An operator needs to see the jaws of a robot's gripper. A small camera is to stand above the gearcase behind the hand, looking forward over the palm. Datum: the hand's roll axis, on the gearcase's front face.

- Gearcase: outline of 54 mm radius here. Two of its M4 screws, 31.8 mm left and right and 37.9 mm up, can hold the part too.
- A flange of 50 mm diameter turns with the hand, starting 2 mm ahead of the face.
- Camera: 70 g, with a 46 mm square flange that fits from behind and a 29.4 mm square nose. Two M4 threads lie at opposite corners of a 38 mm square, upper left and lower right as seen from the front.
- The view should be as low over the palm as the gearcase allows.
- Outdoors, with knocks. 20 a year.

Everything lies in one plane, so a flat plate will do: 3 mm 5052, laser cut and anodised. It shares the two gearcase screws and needs no holes of its own in the case.

The camera's flange sits behind the plate, above the gearcase. With the lens 80 mm up, the lower edge of the flange is at 57 mm and clears the 54 mm case by 3 mm, about as low as it can go. A 30 mm square opening takes the nose, and two 4.5 mm holes the camera's screws.

The plate is 3 mm thick and the turning flange starts 2 mm ahead of the case, so the two would collide if they overlapped. The lower edge therefore stays 28.9 mm from the axis, almost 4 mm outside the flange. The foot is 82 mm wide, with 9 mm round each screw, and the plate narrows to 54 mm around the camera.

The model, in CadQuery:

```python
"""Claw bracket. Two screws of the roll case hold it, and it carries the claw camera."""

import math
import cadquery as cq


def sin(angle):
    return math.sin(math.radians(angle))


def cos(angle):
    return math.cos(math.radians(angle))


CLEAR = {3: 3.4, 4: 4.5, 5: 5.5, 6: 6.6, 8: 9, 10: 11}  # ISO 273 medium holes
COVER_T = 3
EYE_W = 30
EYE_SCREWS = ((-19, 19), (19, -19))
MODULE = 1.5
ROLL_PINION_N = 24
ROLL_WHEEL_N = 56
ROLL_C = MODULE * (ROLL_PINION_N + ROLL_WHEEL_N) / 2
ROLL_RIM_R = 49.5
ROLL_SCREWS = [(ROLL_RIM_R * cos(a), ROLL_RIM_R * sin(a)) for a in (50, 130, 230, 310)] + [(ROLL_C + 25.5, 0)]
CLAW_EYE_Z = 80  # the claw camera looks over the palm at the jaws


x, y = ROLL_SCREWS[0]
half = [(x + 9, y - 9), (x + 9, y + 9), (27, CLAW_EYE_Z - 22), (27, CLAW_EYE_Z + 27)]
window = (
    cq.Workplane("XY")
    .center(0, CLAW_EYE_Z)
    .rect(EYE_W, EYE_W)
    .extrude(COVER_T)
    .edges("|Z")
    .fillet(3)
)
screws = (
    cq.Workplane("XY")
    .pushPoints(ROLL_SCREWS[:2] + [(u, CLAW_EYE_Z + v) for u, v in EYE_SCREWS])
    .circle(CLEAR[4] / 2)
    .extrude(COVER_T)
)
bracket = (
    cq.Workplane("XY")
    .polyline(half + [(-u, v) for u, v in half[::-1]])
    .close()
    .extrude(COVER_T)
    .edges("|Z")
    .fillet(4)
    .cut(screws)
    .cut(window)
)

result = bracket
```
